The elbow gear of a robot arm needs a flange that passes its torque to the next link. Measure from the gear's output face, outward positive.

Gear side: sixteen M4 threads on a 62 mm circle, the first at 11.25°, a 3.1 mm clocking hole 35 mm from the axis at 0°, and a 37.03 mm bore. In that bore lies a 37 mm ball bearing, its face at −2; hold its outer ring only. The spinning motor shaft, 25 mm thick, ends at +0.4.

Link side: the seam lies at +8, and the link's face at +8.2. The link has twenty V hollows, 1.8 mm deep from the seam, with flanks at 30° to the seam, between radii 38 and 45.5; the one at 0° is 2 mm wider. A clamp with 30° flanks grips both sides; its groove is 46 mm in radius and 4.22 wide at the bottom, 42.5 in radius and 8.26 wide at its mouth, and is centred on the seam.

A wire tube with a 16.46 mm end and 15 mm bore is fixed in the middle, ending at +6.6. Torque peaks at 195 N m. 5,000 a year.

With only 8 mm between gear and seam, torque has to pass through a thin disc, so I take 7075-T6, turned, with the teeth milled.

Friction under the sixteen M4 screws carries the load: at 6 kN each they hold 16 × 6 × 0.15 × 31 = 446 N m, over twice the peak. The heads sink 4.5 mm from the seam, clear of the link, and leave 3.5 mm of metal under them. A 3 mm dowel only sets the angle.

A pilot 2 mm high and 36.97 mm across centres the flange in the gear. Its rim is 1.8 mm wide, so it backs the bearing's outer ring and leaves the inner one free. Inside it, a recess goes 0.9 mm below the gear's face and clears the shaft by 0.5 mm.

The wire tube sits in a 16.5 mm bore against a step. The teeth stand 1.7 mm high on the flange's face and reach 1.5 mm past the seam, so they bear on their flanks and not on their tips.

The part in CadQuery (millimetres):

```python
"""Medium output flange. The gear's output face lies at z = -60, and outward is -z."""

import math
import cadquery as cq

TEETH, FLANK, KEY_TOOTH, TOOTH_CLEAR, SEAM_GAP = 20, 30, 2, 0.3, 0.2  # one tooth is KEY_TOOTH wider
SLOPE = math.tan(math.radians(FLANK))
FLANGE_SCREWS = 16
PILOT = 2
BEARING_LAND = 1.8
SNAP_THICK = 1.2
SNAP_EDGE = 1.2
GUARD_WALL = 1
GUARD_STEP = 0.25
GUARD_FOOT = 1.4
CLEARANCE = 4.5
HEAD = 7

out = 68
wall, lip_r, lip_high, lip_tip, tooth = 4, 45.5, 3.5, 2.4, 1.8
screw, flange, flange_bolt_r = 4, 8, 31
bearing = (25, 37, 7)
guard = 17

neck_r = lip_r - lip_high
port_bore_r = neck_r - wall
# levels along z, from the output upward
gear_face = -out + flange
flange_heads = -out + screw + 0.5
front_bearing = gear_face + PILOT
nose = front_bearing - SNAP_THICK - SNAP_EDGE
seam_face = -out + SEAM_GAP
tooth_tips = -out - tooth + TOOTH_CLEAR


def tooth_half_width(z, k):
    return (tooth - z) / SLOPE + (KEY_TOOTH / 2 if k == 0 else 0)


def tooth_prism(k):
    """The flanks of one tooth, running outward and a little past its root and tip."""
    low, top = -0.5, tooth - 0.1
    root, tip = tooth_half_width(low, k), tooth_half_width(top, k)
    return (
        cq.Workplane("YZ", origin=(port_bore_r - 2, 0, -out))
        .polyline([(root, -low), (tip, -top), (-tip, -top), (-root, -low)])
        .close()
        .extrude(lip_r - port_bore_r + 5)
        .rotate((0, 0, 0), (0, 0, 1), k * 360 / TEETH)
    )


pilot, relief = bearing[1] / 2 - 0.015, nose - 0.5
seat, bore = guard / 2 - GUARD_STEP, guard / 2 - GUARD_WALL
edge = 0.3

# the flange, with a plain rim that the teeth are cut from
part = (
    cq.Workplane("XZ")
    .moveTo(bore, GUARD_FOOT - out)
    .lineTo(bore, seam_face + 1)
    .threePointArc(
        (bore + 1 - math.sqrt(0.5), seam_face + 1 - math.sqrt(0.5)),
        (bore + 1, seam_face),
    )
    .lineTo(port_bore_r, seam_face)
    .lineTo(port_bore_r, tooth_tips)
    .lineTo(lip_r, tooth_tips)
    .lineTo(lip_r, -out + lip_tip)
    .lineTo(neck_r, -out + lip_tip + lip_high * SLOPE)
    .lineTo(neck_r, gear_face - edge)
    .lineTo(neck_r - edge, gear_face)
    .lineTo(pilot, gear_face)
    .lineTo(pilot, front_bearing - edge)
    .lineTo(pilot - edge, front_bearing)
    .lineTo(pilot - BEARING_LAND, front_bearing)
    .lineTo(pilot - BEARING_LAND, relief)
    .lineTo(seat + edge, relief)
    .lineTo(seat, relief - edge)
    .lineTo(seat, GUARD_FOOT - out)
    .close()
    .revolve(360, (0, 0), (0, 1))
)

# the gaps between the teeth
gaps = (
    cq.Workplane("XY", origin=(0, 0, tooth_tips - 0.1))
    .circle(lip_r + 1)
    .circle(port_bore_r - 1)
    .extrude(seam_face - tooth_tips + 0.1)
)
for k in range(TEETH):
    gaps = gaps.cut(tooth_prism(k))
part = part.cut(gaps)

base = cq.Workplane("XY", origin=(0, 0, -out))
flange_bolts = base.polarArray(flange_bolt_r, 180 / FLANGE_SCREWS, 360, FLANGE_SCREWS)
flange_dowel = base.center(flange_bolt_r + 4, 0)

result = (
    part.cut(flange_bolts.circle((HEAD + 0.5) / 2).extrude(flange_heads + out))
    .cut(flange_bolts.circle(CLEARANCE / 2).extrude(flange))
    .cut(flange_dowel.circle(3 / 2).extrude(flange))
)
```
